- Seals the joint between an encoder's cap and its base plate to IP67, against coolant and oil, at up to 100 °C.
- Both faces are flat octagons, 86 mm across flats, corners cut by 15 mm. The joint closes to 0.4 mm.
- Datum is the centre. A rim of 75.8 mm diameter on the plate passes through; the cap's bore is 76 mm, with a 0.5 mm lead-in that opens it to 77 mm at the joint.
- Four M4 screws clamp the joint, on a 93 mm circle at 36° and every 90° on.
- The cap has four notches, 9.6 mm wide and open outward, about points on a 92 mm circle at 51.5° and every 90°. Tools pass through them, so nothing may stand in the way.
- 20,000 a year, laid in place by hand.

NBR stands the oil and the heat. A sheet of 0.5 mm closes to 0.4 mm, a 20% squeeze, and a flat outline needs only a steel-rule die.

The outline copies the cap's foot, notches included, so no rubber hangs in the tools' way. The 76 mm opening lets the plate's rim through, and the rim also centres the gasket while the cap goes on.

At the clamping screws I cut slots 4.5 mm wide that run out to the edge instead of closed holes. The screws lie outside the sealing line anyway, and a closed hole would leave only 2 mm of rubber beyond it. The cap's lead-in leaves the rubber unsqueezed out to a radius of 38.5 mm. The sealing band is narrowest at the tool notches: 46 - 4.8 - 38.5 = 2.7 mm. At the screw slots it is 5.75 mm.

CAD program (FreeCAD, mm):

```python
"""Cap gasket."""

import math
import FreeCAD as App
import Part
from FreeCAD import Vector

CAP_GASKET_T = 0.5
CLEAR = {3: 3.4, 4: 4.5, 5: 5.5}
OCTAGON, OCTAGON_CUT, OCTAGON_R = 86, 15, 3
PLATE_PCD, PLATE_ANGLE = 92, 51.5
CAP_PCD, CAP_ANGLE = 93, 36
FOOT_NOTCH_W = 9.6
CAP_BORE = 76


def polar(r, angle):
    return r * math.cos(math.radians(angle)), r * math.sin(math.radians(angle))


def evenly(count, first=0):
    return [first + k * 360 / count for k in range(count)]


def open_slot(pcd, angle, width, toward, length=30):
    """A slot with a round end about a screw, running out in the direction toward."""
    slot = Part.makeBox(length, width, CAP_GASKET_T, Vector(0, -width / 2, 0))
    slot = slot.fuse(Part.makeCylinder(width / 2, CAP_GASKET_T)).removeSplitter()
    place = App.Placement(Vector(*polar(pcd / 2, angle), 0), App.Rotation(Vector(0, 0, 1), toward))
    return slot.transformed(place.toMatrix())


def octagon(flats=OCTAGON):
    a, b = flats / 2, flats / 2 - OCTAGON_CUT
    corners = [(a, b), (b, a), (-b, a), (-a, b), (-a, -b), (-b, -a), (b, -a), (a, -b)]
    wire = Part.makePolygon([Vector(x, y, 0) for x, y in corners + corners[:1]])
    body = Part.Face(wire).extrude(Vector(0, 0, CAP_GASKET_T))
    upright = [e for e in body.Edges if e.BoundBox.ZLength > CAP_GASKET_T / 2]
    return body.makeFillet(OCTAGON_R, upright)


PLATE_ANGLES, CAP_ANGLES = evenly(4, PLATE_ANGLE), evenly(4, CAP_ANGLE)


def foot_outline(flats=OCTAGON):
    """The octagon with its four notches, through which the plate's screws are reached."""
    foot = octagon(flats)
    for angle, toward in zip(PLATE_ANGLES, evenly(4, 45)):
        foot = foot.cut(open_slot(PLATE_PCD, angle, FOOT_NOTCH_W, toward))
    return foot


gasket = foot_outline()
for angle, toward in zip(CAP_ANGLES, evenly(4, 45)):
    gasket = gasket.cut(open_slot(CAP_PCD, angle, CLEAR[4], toward))
gasket = gasket.cut(Part.makeCylinder(CAP_BORE / 2, CAP_GASKET_T))

result = gasket.removeSplitter()
Part.show(result)
```
